The lid of a glue pressure tank comes off at every refilling. It seals on this ring, which is welded to the top of the tank's wall.

- Wall: steel tube, 146 mm outside, 138 mm bore; its upper end is the datum.
- Liner: 118 mm across; lifts out through the ring and stands 4 mm above the datum.
- Lid: flat, with a centring pilot 119.2 mm across that reaches 3 mm below the sealing face and must not touch the liner.
- Seal: O-ring 130 × 3.5 mm, which must stay with the tank when the lid is lifted.
- Pressure: up to 0.69 MPa from inside, 1.04 MPa in the pressure test. Three bolts hold the lid down against it.
- The sealing face must be flat after welding.
- 300 a year.

The ring is laser-cut from mild steel plate, like the tube it is welded to. Welding pulls it out of flat, so the sealing face and the groove are machined only afterwards.

The outside follows the tube at 146 mm. The 120 mm bore passes the liner with 1 mm a side and centres the lid's pilot. The finished thickness is 9 mm: 4 mm for the liner, 3 mm for the pilot and 2 mm between them.

The seal's groove is cut here, so the ring lies in the tank and not in the lid. It runs from 127.4 to 137 mm and is 2.7 mm deep, which squeezes the 3.5 mm cord by 23%. Its outer wall matches the O-ring's outside, so pressure finds the ring already supported. Under the groove 6.3 mm of steel remain.

CAD program (CadQuery, mm):

```python
"""Tank rim. Faced and grooved after welding; the seal stays in it when the lid is lifted."""

import cadquery as cq

TANK_D = 146
RIM_T = 9
RIM_BORE = 120
LID_GROOVE = (127.4, 137, 2.7)

rim = cq.Workplane("XY").circle(TANK_D / 2).circle(RIM_BORE / 2).extrude(RIM_T)

groove = (
    cq.Workplane("XY", origin=(0, 0, RIM_T - LID_GROOVE[2]))
    .circle(LID_GROOVE[1] / 2)
    .circle(LID_GROOVE[0] / 2)
    .extrude(LID_GROOVE[2])
)

result = rim.cut(groove)
```
